This is the left wall of a wide cabinet drawer that slides on a strip fixed to the case. Depths count from the drawer front's face, heights from the drawer's bottom edge.

- The drawer is 146 mm high. The case's back panel is at 296 mm.
- The strip is 18 mm high, centred at 73 mm, and reaches 4.2 mm past the wall's outer face. It runs from 12 to 252 mm, and its first 4 mm are rounded.
- The solid wood front is 18 mm thick and swells in height. Its rebate takes the wall's end at 12 mm deep and is 12 mm wide.
- A block 18 mm deep and 66 mm high, behind the front at mid-height, joins wall and front. It enters the wall by 3 mm.
- The back panel is 12 mm thick, its front face at 239 mm. The floor is 4 mm thick, its underside at 8 mm.
- Loaded, the drawer weighs 70 N. It opens 170 mm and must still slide easily.

Output is 800 a year, at low cost.

Nobody sees this wall with the drawer shut, and it must stay flat and keep its groove's size, so it is 12 mm MDF, sawn and grooved on both faces.

The outer groove is 18.8 mm wide and 5 mm deep, which gives the strip 0.8 mm of play in height and 0.8 mm in depth. The wall runs on past the back panel to 290 mm. At full travel 290 − 170 − 16 = 104 mm still bears on the strip. Ending at the back panel, at 251 mm, would leave 65 mm and raise the tilting forces and the friction.

Inside are a 12.2 mm housing for the back and an 18.2 mm one for the block, both 3 mm deep, and a floor groove 4.2 mm wide and 4 mm deep. The block's housing is 73 mm long, so its 3.5 mm cutter radii clear the block's square corners. Where the housings cross the outer groove, 4 mm of board is left.

The front end is plain and stands dry in the rebate, so the front can swell.

CAD program (FreeCAD, mm):

```python
"""Large left side.

x is the depth from the drawer front's face; y is the height from the wall's middle,
73 mm above its bottom edge; the outer face looks toward -z.
"""

import FreeCAD as App
import Part
from FreeCAD import Vector

LARGE = (293, 149)
GLUE = 0.2
CUTTER_R = 3.5  # in routed corners
GAP = 1.5
FRONT_T = 18
LIP = 12
BOX_T = 12
GROOVE_W = 18.8
GROOVE_DEPTH = 5
BOX_BACK, DADO = 239, 3
BOX_END = 290  # long tails keep a drawer on its runners when it is out
CLEAT_L = 66
CLEAT_T = 18
HOUSING, HOUSING_Y = (CLEAT_T + GLUE, CLEAT_L + 2 * CUTTER_R), FRONT_T + CLEAT_T / 2
FLOOR_T, FLOOR_UP, FLOOR_IN = 4, 8, 4


def front_size(opening):
    return opening[0] - 2 * GAP, opening[1] - 2 * GAP


def floor_groove(opening):
    """Height of the groove for a drawer's floor, from the drawer's middle."""
    return FLOOR_UP + (FLOOR_T + GLUE - front_size(opening)[1]) / 2


def block(length, width, height, centre=Vector(0, 0, 0)):
    """A box around its centre."""
    corner = centre - Vector(length / 2, width / 2, height / 2)
    return Part.makeBox(length, width, height, corner)


def pad(length, width, radius, half):
    """A block with round corners, centred on its origin."""
    body = block(length, width, 2 * half)
    upright = [e for e in body.Edges if abs(e.tangentAt(e.FirstParameter).z) > 0.9]
    return body.makeFillet(radius, upright)


opening = LARGE
hand = -1

h = front_size(opening)[1]
middle = (LIP + BOX_END) / 2
housing = pad(*HOUSING, CUTTER_R, DADO).translated(Vector(HOUSING_Y, 0, -hand * BOX_T / 2))
runner_groove = block(
    BOX_END, GROOVE_W, 2 * GROOVE_DEPTH, Vector(middle, 0, hand * BOX_T / 2)
)
bottom_groove = block(
    BOX_END, FLOOR_T + GLUE, 2 * FLOOR_IN,
    Vector(middle, floor_groove(opening), -hand * BOX_T / 2),
)
back_dado = block(
    BOX_T + GLUE, h, 2 * DADO, Vector(BOX_BACK + BOX_T / 2, 0, -hand * BOX_T / 2)
)
board = block(BOX_END - LIP, h, BOX_T, Vector(middle, 0, 0))
for cutter in (runner_groove, bottom_groove, back_dado, housing):
    board = board.cut(cutter)

result = board.removeSplitter()
Part.show(result)
```
